Fingers must stay off the live terminals of a 240 V relay, while its screws stay within reach of a screwdriver with a 6 mm shank. This part guards the front and comes off by hand.

Zero is the middle of the heat sink's face, x right, y up, z forward. The relay's front is at z = 30.5 and its housing ends at y = ±40. The load bays, x = -9.8 to 1.1, are open at those ends from z = 24.5 to 30.5; cables leave further back. Load screws have 8 mm heads at x = -4.2, y = ±34, and control screws 7 mm heads at x = 6.2, y = ±12. An indicator at x = 6.2, y = 0 must show through.

The front case offers grooves 0.4 mm deep in side walls at x = ±9.7. The right one spans |y| < 6.5, z = 26.6 to 28.4. Two at the left span |y| = 8.2 to 16.2, z = 24.3 to 25.9. The left wall is also recessed at |y| < 1.6 and 18.1 to 23.5, back to z = 26.8. Right of x = 2.4 the case ends at |y| = 18, and beyond it the relay's front has an open recess back to z = 16.

Width is limited to 22.5 mm. Make 100,000 a year, for 95 °C inside.

The indicator has to show through, so the cover is tinted, flame-retardant polycarbonate, 1.5 mm thick.

Its tool holes are 7.2 mm over the load screws and 6.4 mm over the control screws. Both pass a 6 mm shank and stop a 12 mm finger. They are also smaller than the screw heads, so a loose screw stays in. At each end a lip reaches back to z = 24.5 and closes the 6 mm that the load bay leaves open. Protection is to be tested with the standard finger.

Three tabs with 0.4 mm barbs hold the cover, and each catches about 0.3 mm behind the case's wall. The left barbs have square backs. The right one's back slopes, so the cover lets go when that side is lifted.

A slot 3.2 mm wide lies over each barb. Through it the mould's steel forms the barb's back, so a two-plate mould needs no slides. The slot also leaves the tab on a narrow strip that can give. The snap force is to be tested.

CAD program (build123d, mm):

```python
"""Cover."""

from build123d import *

DRAFT = 0.5
HOUSING_H = 80
FRONT = 30.5
BARRIER = (1.1, 2.4)  # the wall between load side and input side
CASE_INPUT = 18
LOAD_X = -4.2
LOAD_Y = 34
INPUT_X = 6.2
INPUT_Y = 12
COVER_W, COVER_H, COVER_SHORT, COVER_T, LIP_D = 22, 83.5, 79, 1.5, 7.5
LOAD_ACCESS, INPUT_ACCESS, SLOT_W = 7.2, 6.4, 3.2
TAB_X, TAB_PLAY, RIGHT_TIP, LEFT_TIP = 9.8, 0.2, 26.8, 24.5
TAB_BARB, TAB_NOSE, TAB_LEAD = 0.4, 1.2, 0.6
TABS = ((1, (-6.3, 6.3), RIGHT_TIP), (-1, (8.4, 16), LEFT_TIP), (-1, (-16, -8.4), LEFT_TIP))  # side, y from and to, z of the tip
COVER_LUG, MIDDLE_LUG, LUG_TIP = (18.3, 23.3), (-1.4, 1.4), 27
LUGS = (COVER_LUG, (-COVER_LUG[1], -COVER_LUG[0]))
LABEL_W, LABEL_Y = 11.4, (-27, -19.3)
BOTH = (1, -1)
SUB = Mode.SUBTRACT


def span(size, middle=0):
    return middle - size / 2, middle + size / 2


def times(side, pair):
    return side * pair[0], side * pair[1]


def widened(pair, by):
    return pair[0] - by, pair[1] + by


def block(xs, ys, zs, r=0, taper=DRAFT, mode=Mode.ADD):
    """A block with corners r (a peg, if r is half its side), full size at the first z and drafted toward the second."""
    w, h, rise = abs(xs[1] - xs[0]), abs(ys[1] - ys[0]), zs[1] - zs[0]
    base = Plane((sum(xs) / 2, sum(ys) / 2, zs[0]), x_dir=(1, 0, 0), z_dir=(0, 0, rise))
    with BuildPart() as lump:
        with BuildSketch(base):
            Circle(r) if 2 * r > w - 0.01 else RectangleRounded(w, h, r) if r else Rectangle(w, h)
        extrude(amount=abs(rise))
        if taper:
            draft(lump.faces().sort_by(Axis.Z)[1:-1], base, taper)
    add(lump.part, mode=mode)


def outline(plane, *corners):
    """A face through corners (u, v) or (u, v, radius)."""
    with BuildSketch() as flat:
        Polygon(*(c[:2] for c in corners), align=None)
        for r in sorted({c[2] for c in corners if len(c) == 3}):
            fillet([v for v in flat.vertices() if any((Vector(v) - Vector(c[:2])).length < 0.001 for c in corners if c[2:] == (r,))], r)
    return plane * flat.face()


def cover_slots():
    """A slot over each tab, through which the mould forms the barb."""
    with BuildPart() as slots:
        for side, ys, tip in TABS:
            block(times(side, (TAB_X - SLOT_W, TAB_X)), widened(ys, TAB_PLAY), (FRONT + COVER_T, tip + TAB_NOSE))
    return slots.part


half, face, step = COVER_W / 2, FRONT + COVER_T, BARRIER[1]
edge = [(-half, COVER_H / 2, 0.6), (step, COVER_H / 2, 0.6), (step, COVER_SHORT / 2), (half, COVER_SHORT / 2, 0.6)]
with BuildPart() as cover:
    extrude(outline(Plane.XY.offset(FRONT), *edge, *((c[0], -c[1], *c[2:]) for c in reversed(edge))), COVER_T, dir=(0, 0, 1))
    fillet(cover.edges().group_by(Axis.Z)[-1], 0.5)
    for end in BOTH:  # lip over the load bay, thinned field over the recess, tool holes
        block((-half, step), times(end, (HOUSING_H / 2, COVER_H / 2)), (FRONT, face - LIP_D), r=0.6)
        block((step + 0.3, TAB_X - 0.6), times(end, (CASE_INPUT, COVER_SHORT / 2 - 2)), (FRONT, FRONT + 0.3), taper=0, mode=SUB)
        for x, y, d in ((LOAD_X, LOAD_Y, LOAD_ACCESS), (INPUT_X, INPUT_Y, INPUT_ACCESS)):
            with Locations((x, end * y, face)):
                CounterSinkHole(d / 2, d / 2 + 0.2, COVER_T, 90)
    for side, ys in (*((side, ys) for side in BOTH for ys in LUGS), (-1, MIDDLE_LUG)):
        block(times(side, (TAB_X, half)), ys, (FRONT, LUG_TIP))
    crest = TAB_X - TAB_BARB
    for side, ys, tip in TABS:
        block(times(side, (crest, half)), ys, (FRONT, tip))
        ramp = [(crest - 0.1, tip), (crest + TAB_LEAD, tip), (crest - 0.1, tip + TAB_NOSE)]
        extrude(outline(Plane.XZ.offset(-ys[0]), *((side * x, z) for x, z in ramp)), ys[1] - ys[0], dir=(0, 1, 0), mode=SUB)
    add(cover_slots(), mode=SUB)
    nose = RIGHT_TIP + TAB_NOSE  # the right barb's back slopes, so that the cover lets go when that side is lifted
    back = outline(Plane.XZ, (crest + 0.05, nose), (TAB_X, nose), (TAB_X, nose + TAB_BARB))
    extrude(back, TABS[0][1][1] - 0.1, both=True)
    block(span(LABEL_W), LABEL_Y, (face, face - 0.2), r=0.3, taper=0, mode=SUB)

result = cover.part
```
